In a robot-carried extruder this part surrounds a Ø29.7 screw and takes polystyrene from the hopper to the nozzle holder, at 230 °C and up to 100 bar. Counted down from the underside of the hopper's 10 mm floor, it meets a Ø56 bore with a Ø104 spot face 1 mm deep and six M6 threads through the floor on a Ø87 circle; a water jacket from 27 to 83 mm, bored Ø75.1 above 55 mm and Ø72.1 below, with ports at 47.5 mm and O-rings 70 × 3 and 67 × 3; two Ø72 band heaters at 96 to 226 and 242 to 372 mm, open for M6 probes at 131 and 277 mm; and at 381 mm the sealing shoulder of a holder with an M36 × 1.5 thread that reaches 18 mm in. The hopper must stay below 60 °C, and 20 are made a year.

Heat must stay below and granules cool above, in one piece of steel. Between the heaters and the water I turn a neck of Ø42, 23 mm long. It has a fifth of the full section and passes about 220 W, which the water takes. Its 6 mm wall is thick for its bore, and the melt stresses it most at the inside: 10 MPa × (21² + 15²) / (21² − 15²) = 31 MPa.

Above the neck lie a Ø52 water groove and a groove for each O-ring. The upper land is Ø75 and the lower Ø72, so the jacket's ports pass the lower ring without cutting it.

The Ø102 flange takes six M6 screws, and a Ø55.96 collar centres it in the hopper. The bore opens from Ø30 to Ø50 at the top to let granules in. Probe holes stop about 7 mm short of the bore.

Shredded waste is abrasive, so I use 42CrMo4, whose bore can be honed and then nitrided.

The model, in FreeCAD:

```python
"""Barrel. Z points up, and the underside of the hopper's floor lies at z = -285."""

import FreeCAD as App
import Part
from FreeCAD import Vector
from math import cos, radians, sin, tan


def polar(r, angle):
    return r * cos(radians(angle)), r * sin(radians(angle))


def ring_of(circle, count):
    return [polar(circle / 2, 360 * k / count) for k in range(count)]


PITCH = {3: 0.5, 4: 0.7, 5: 0.8, 6: 1, 8: 1.25, 10: 1.5, 12: 1.75, 16: 2, 20: 2.5}
CLEAR = {3: 3.4, 4: 4.5, 5: 5.5, 6: 6.6, 8: 9, 10: 11, 12: 13.5, 16: 17.5, 20: 22}
EDGE = 0.5
SLIP = 0.04
HOPPER_PLATE = 10
HOPPER_LOW = -285
BARREL_D, BARREL_BORE, BARREL_END, BARREL_FLANGE, THROAT_D, BARREL_SCREWS = 72, 30, -666, (102, 20), 56, ring_of(87, 6)
SPOT_FACE = (104, 1)
UPPER_LAND = 75
JACKET_O_RINGS = [(67, 3), (70, 3)]
JACKET_GROOVES = (-345, -320)
GROOVE_W = 4
WATER_WAY, BARREL_NECK = (52, -340, -325), (42, -379, -356)
HEATERS = [(-511, -381), (-657, -527)]
PROBE_UP = 95
PROBES_AT = [(0, low + PROBE_UP) for low, _ in HEATERS]
NOZZLE_HOLDER = (-724, (55, BARREL_END), (33, BARREL_END + 4), (36, BARREL_END + 18))  # its shoulder seals; nine turns of thread bear 100 bar at 13 MPa


def revolved(points, base, axis):
    """A closed profile, revolved about an axis."""
    face = Part.Face(Part.makePolygon(points + points[:1]))
    return face.revolve(base, axis, 360)


def stepped(steps):
    levels = [steps[0], *(level for _, level in steps[1:])]
    return [(d, level) for (d, _), a, b in zip(steps[1:], levels, levels[1:]) for level in (a, b)]


def turned_profile(outside, inside, edge=EDGE):
    """A closed profile from its outside steps and the points of its bore; each square outer corner is chamfered."""
    corners, profile = [Vector(d / 2, 0, z) for d, z in stepped(outside) + inside[::-1]], []
    for a, b, c in zip(corners[-1:] + corners[:-1], corners, corners[1:] + corners[:1]):
        come, go = (b - a).normalize(), (c - b).normalize()
        square = come.x * go.z - come.z * go.x > 0.99
        broken = square and min((b - a).Length, (c - b).Length) > 2 * edge
        profile += [b - come * edge, b + go * edge] if broken else [b]
    return profile


def tap_drill(d):
    return round(d - PITCH[d] + 0.01, 1)


def tapped_hole(d, spot, mouth, floor):
    """A blind thread along -y is drilled three pitches deeper than it is tapped."""
    x, z = spot
    core, deep = tap_drill(d), floor - 3 * PITCH[d]
    tip = deep - core / 2 * tan(radians(20))
    profile = [(0, mouth + 1), (d, mouth + 1), (d, floor), (core, floor), (core, deep), (0, tip)]
    return revolved([Vector(x + w / 2, y, z) for w, y in profile], Vector(x, 0, z), Vector(0, 1, 0))


BARREL_SEAT = HOPPER_LOW - BARREL_FLANGE[1]
BARREL_GROOVES = sorted([BARREL_NECK, WATER_WAY, *((bore + 0.2, z - GROOVE_W / 2, z + GROOVE_W / 2) for (bore, _), z in zip(JACKET_O_RINGS, JACKET_GROOVES))], key=lambda groove: groove[1])

outside = [BARREL_END]
for d, a, b in BARREL_GROOVES:
    outside += [(UPPER_LAND if a > WATER_WAY[1] else BARREL_D, a), (d, b)]
outside += [(UPPER_LAND, BARREL_SEAT), (BARREL_FLANGE[0], HOPPER_LOW + SPOT_FACE[1]), (THROAT_D - SLIP, HOPPER_LOW + HOPPER_PLATE)]

inside = [
    (36, BARREL_END),
    (36, NOZZLE_HOLDER[3][1] + 3),
    (BARREL_BORE, NOZZLE_HOLDER[3][1] + 3),
    (BARREL_BORE, HOPPER_LOW),
    (THROAT_D - 6, HOPPER_LOW + HOPPER_PLATE),
]

barrel = revolved(turned_profile(outside, inside), Vector(0, 0, 0), Vector(0, 0, 1))

cuts = [Part.makeCylinder(CLEAR[6] / 2, HOPPER_LOW + SPOT_FACE[1] - BARREL_SEAT, Vector(x, y, BARREL_SEAT)) for x, y in BARREL_SCREWS]
cuts += [tapped_hole(6, spot, BARREL_D / 2, BARREL_D / 2 - 10) for spot in PROBES_AT]

result = barrel.cut(cuts)
Part.show(result)
```
